Three upright shafts join the bottom and top carriages of a climbing printer, and a third carriage slides on them at 2 mm/s in bronze bushes of 8.05 mm bore. Measured from the shaft's foot, the bottom socket is 8 mm in bore and covers the first 34 mm; the top socket, also 8 mm, ends at 260 mm. At the end of travel the shaft must stop a 16 mm bush flange at 193.2 mm, against 885 N upward, and pass that pull to a 2.5 mm cross pin, 16 mm up, whose axis lies 4 mm to the side of the shaft's. The 885 N is the rear shaft's share of the lift screw's 1600 N, which acts 26 mm behind the two front shafts and 21 mm ahead of the rear one. Dry indoor use; six a year.

The bushes need a hard, smooth surface, and ground 8 mm shaft steel comes with one. It only has to be cut to 260 mm, chamfered 0.5 mm and grooved.

The upper groove has a 7 mm floor and is 0.95 mm wide, for a standard 0.9 mm clip that meets the flange at 193.2 mm. Its whole shoulder is 11.8 mm², or 75 MPa at 885 N; an open clip covers rather less of it.

The lower groove takes half of the cross pin: 2.55 mm wide, with a 5.5 mm floor. That is the weakest section. The pull alone gives 885 / 23.8 = 37 MPa, but the pin holds the shaft on one side only, 4 mm off its axis, and that bends it: 885 x 4 / 16.3 = 217 MPa more, if the socket's walls take none of it. The groove cuts through the hard skin, and the core below yields at about 350 MPa, so 254 MPa is still safe for a stop that is seldom met. Both grooves run right round, so the shaft can go in at any angle. The lower one stays inside its socket and the upper one above the bush, so in use no bush runs over an edge.

The part in CadQuery (millimetres):

```python
"""Lift shaft."""

import cadquery as cq

BOTH = (-1, 1)
LOWER_LEVEL = 188
CENTRAL_LEVEL = 366
RUN = 0.05  # reamed bores over the ground shafts
CORE_Z = 19
SHAFT_D, SHAFT_L, SHAFT_FOOT = 8, 260, 8
SPRING_PIN_D = 2.5
SHAFT_PIN_Z = 24
SHAFT_PIN_GROOVE = SHAFT_D - SPRING_PIN_D
SHAFT_PIN_SEAT = tuple(SHAFT_PIN_Z - SHAFT_FOOT + s * (SPRING_PIN_D + RUN) / 2 for s in BOTH)
LIFT_RANGE = [-2.7, 94]  # the lift's travel; at its lower end the bushes' flanges meet the shafts' clips
LIFT_BUSH_FLANGE_T = 1.5
E_CLIP_GROOVE = 7
E_CLIP_T = 0.9
E_CLIP_Z = CENTRAL_LEVEL + CORE_Z + LIFT_BUSH_FLANGE_T - LIFT_RANGE[0] - LOWER_LEVEL - SHAFT_FOOT  # above a shaft's foot
E_CLIP_SEAT = (E_CLIP_Z - 0.05, E_CLIP_Z + E_CLIP_T)


def round_bar(d, length, edge=0.5):
    return cq.Workplane("XY").circle(d / 2).extrude(length).edges("%CIRCLE").chamfer(edge)


shaft = round_bar(SHAFT_D, SHAFT_L)
for floor, (low, high) in ((E_CLIP_GROOVE, E_CLIP_SEAT), (SHAFT_PIN_GROOVE, SHAFT_PIN_SEAT)):
    groove = (
        cq.Workplane("XY")
        .workplane(offset=low)
        .circle(SHAFT_D)
        .circle(floor / 2)
        .extrude(high - low)
    )
    shaft = shaft.cut(groove)

result = shaft
```
